Two of these stand lengthwise on a toy car's deck, one at each end of its crosswise motor, and hold up a shelf with a 4 g circuit board. That makes 40,000 a year.

Measure from the middle of the foot, on the deck's top face. The deck is 2 mm thick and has slots for a 2 mm sheet, 3.1 mm long, centred 8.5 mm to each side, and a hole for a 2 mm screw, 6 mm long, from below at the centre. The shelf's underside is 22 mm up. It is 2 mm thick too, with slots of the same size centred 3.8 mm to each side and the same screw from above at the centre.

The motor's axis is 9.05 mm up. At one end its front boss, Ø6.15 and 1.7 mm long, has to be located; at the other only the end of a Ø2 shaft arrives. Gear forces stay under 1 N, and something else takes the motor's torque. A child must not be able to fit the piece upside down.

Slots for a 2 mm sheet call for a 2 mm plate, and plywood cut by laser gives tabs, hole and slits in one pass.

The body is 20 × 22 mm. Tabs 3 mm wide stand out 1.8 mm, inside the 2 mm thickness of deck and shelf, so they never hold the joint open. The lower pair sits at ±8.5 mm and the upper at ±3.8 mm. That settles the way up: inverted, the motor's axis would be 3.9 mm too high, but the tabs don't enter.

One 6.25 mm hole serves both places. It locates the boss with 0.1 mm of play, and clears the shaft's end at the other side.

Each screw runs into a slit in the edge, 1.5 mm wide and 4.5 mm deep, and cuts its thread in both cheeks. The lower slit ends 1.4 mm short of the motor's hole, the thinnest wood in the piece, so that screw should be driven gently.

CAD program (FreeCAD, mm):

```python
"""Upright."""

import FreeCAD as App
import Part
from FreeCAD import Vector

PLY = 2  # every plate is 2 mm basswood plywood
LEAD_IN = 0.3
AXLE_Z = 17
DECK_TOP = 23.5
SLIT_W, SLIT_DEPTH = 1.5, 4.5
TAB_W, TAB_H = 3, 1.8
TAB_OFFSET = 3.8  # a tab on each side of the screw
MODULE = 0.5
PINION_TEETH, GEAR_TEETH = 12, 50
MESH_SLACK = 0.05  # on the centre distance, which the play of axle and motor moves by 0.16 either way
NOSE_D = 6.15
MOTOR_Z = AXLE_Z + MODULE * (PINION_TEETH + GEAR_TEETH) / 2 + MESH_SLACK
BOSS_PLAY = 0.1
UPRIGHT_W, UPRIGHT_H = 20, 22
FOOT_OFFSET = (UPRIGHT_W - TAB_W) / 2  # the lower tabs stand wider than the upper, so that an upright fits one way up only


def tabs(offset=TAB_OFFSET):
    """Two tabs that stand on an edge along x."""
    tab = Part.makeBox(TAB_W, 2 * TAB_H, PLY, Vector(-TAB_W / 2, -TAB_H, 0))
    corners = [e for e in tab.Edges if e.BoundBox.ZLength > PLY / 2 and e.CenterOfMass.y > 0]
    tab = tab.makeFillet(LEAD_IN, corners)
    return tab.translated(Vector(-offset, 0, 0)).fuse(tab.translated(Vector(offset, 0, 0)))


def slit():
    """The slit across an edge along x; a screw cuts its thread into both cheeks."""
    return Part.makeBox(SLIT_W, 2 * SLIT_DEPTH, PLY, Vector(-SLIT_W / 2, -SLIT_DEPTH, 0))


upright = Part.makeBox(UPRIGHT_W, UPRIGHT_H, PLY, Vector(-UPRIGHT_W / 2, 0, 0))
upright = upright.multiFuse([
    tabs(FOOT_OFFSET).rotated(Vector(0, 0, 0), Vector(0, 0, 1), 180),
    tabs().translated(Vector(0, UPRIGHT_H, 0)),
]).removeSplitter()
upright = upright.cut(slit())
upright = upright.cut(slit().translated(Vector(0, UPRIGHT_H, 0)))
# the 130 motor's front boss on the left, its shaft's end on the right
upright = upright.cut(Part.makeCylinder((NOSE_D + BOSS_PLAY) / 2, PLY, Vector(0, MOTOR_Z - DECK_TOP, 0)))

result = upright.removeSplitter()
Part.show(result)
```
